The link between shoulder and elbow of a robot's light arm. Distances run from its shoulder end.

- Shoulder bracket and elbow servo's foot are 314 mm apart. Each has a block, 26.9 x 31.9 x 8 mm, that reaches into the link. The blocks' 31.9 mm way lies along the joints' axes. Both faces across it have three M2.5 threads, 4 mm from the end, at 0 and ±9.5 mm.
- Two balance springs hook into the upper side at 128 mm, 5 mm either side of the middle, with 1.6 mm wire and 41 N each.
- A third, 10.5 mm thick, hangs on the underside by a 2.5 mm wire loop at 161 mm. It pulls toward the shoulder with 162 N and lies against the link when the arm is low.
- Four cables enter near the shoulder and leave at the elbow. A cable tie through the link's side holds them at 19 mm.
- The shoulder can apply 8.4 N m.
- Every gram loads the shoulder. Two a year.

A closed section resists bending and twisting and gives the cables a way inside. I saw it from 6061-T6 tube, 30 x 35 x 1.5 mm, which slides over both end blocks with 0.1 mm of play if it is true to size. Such tube can be a few tenths of a millimetre off inside, so measure it first and mill the blocks 0.1 mm smaller than its bore.

Windows milled in all four walls cut its mass from 158 g to about 83 g. Between them stand four corner strips with a section modulus near 840 mm³, so 8.4 N m gives 10 MPa. Cables pass through the same windows.

The underside has one long window, from 10.5 to 151.5 mm, in which the thick spring lies when the arm is low. Behind it an 8 mm bridge carries the spring's loop: 162 x 18 / 4 = 729 N mm on 16 mm³, or 46 MPa. On top, two 3 mm holes for the other hooks sit in the web between two windows. The ends stay whole around the blocks' screws.

The model, in CadQuery:

```python
"""Upper arm. x runs from its shoulder end, +y is its upper side, and z lies along the joints' axes."""

import cadquery as cq

CLEAR = {2: 2.4, 2.5: 2.9, 3: 3.4, 4: 4.5, 5: 5.5, 6: 6.6, 8: 8.4}
BIG = dict(tail=52)
UPPER_L = 409
TUBE_H, TUBE_W, TUBE_T = 30, 35, 1.5
FORK_REACH = 38
FOOT_T = 5
PLUG_T = 8
PLUG_SIDE = (-9.5, 0, 9.5)
UPPER_TUBE = UPPER_L - FORK_REACH - BIG["tail"] - FOOT_T
WINDOW_L, TOP_WINDOW_W = 61, 18
UPPER_WINDOWS, UPPER_WINDOW_W = [61 + 71.5 * k for k in range(4)], 22
UPPER_TOP_WINDOWS = [(35, 32), *[(92 + 71.5 * k, WINDOW_L) for k in range(3)], (290, 28)]
UNDER_BRIDGE = (151.5, 159.5)  # the under spring's loop hangs on this strip of the underside, and the spring lies in the long window before it
UNDER_WINDOWS = [((a + b) / 2, b - a) for a, b in ((10.5, UNDER_BRIDGE[0]), (UNDER_BRIDGE[1], 194))] + UPPER_TOP_WINDOWS[3:]
UPPER_HOOK = 128
HOOK_Y = 5
HOOK_D = 3
UPPER_TIE = (19, -3)


def girder(length, side_windows, side_width, top_windows, under_windows, side_holes, wall_holes):
    """wall_holes: (x, z, diameter, 1 or -1 for the wall at +y or -y)."""
    link = (
        cq.Workplane("YZ")
        .rect(TUBE_H, TUBE_W)
        .rect(TUBE_H - 2 * TUBE_T, TUBE_W - 2 * TUBE_T)
        .extrude(length)
    )
    link = link.cut(
        cq.Workplane("XY")
        .pushPoints([(x, 0) for x in side_windows])
        .slot2D(WINDOW_L, side_width)
        .extrude(TUBE_W, both=True)
    )
    link = link.cut(
        cq.Workplane("XY")
        .pushPoints(side_holes)
        .circle(CLEAR[2.5] / 2)
        .extrude(TUBE_W, both=True)
    )
    for windows, reach in ((top_windows, -TUBE_H), (under_windows, TUBE_H)):
        for x, long in windows:
            link = link.cut(
                cq.Workplane("XZ", origin=(x, 0, 0)).slot2D(long, TOP_WINDOW_W).extrude(reach)
            )
    for x, z, d, s in wall_holes:
        link = link.cut(
            cq.Workplane("XZ", origin=(x, 0, z)).circle(d / 2).extrude(-s * TUBE_H)
        )
    return link


UPPER_SCREWS = [(x, y) for x in (PLUG_T / 2, UPPER_TUBE - PLUG_T / 2) for y in PLUG_SIDE]

hooks = [(UPPER_HOOK, s * HOOK_Y, HOOK_D, 1) for s in (-1, 1)]

result = girder(UPPER_TUBE, UPPER_WINDOWS, UPPER_WINDOW_W, UPPER_TOP_WINDOWS, UNDER_WINDOWS, [*UPPER_SCREWS, UPPER_TIE], hooks)
```
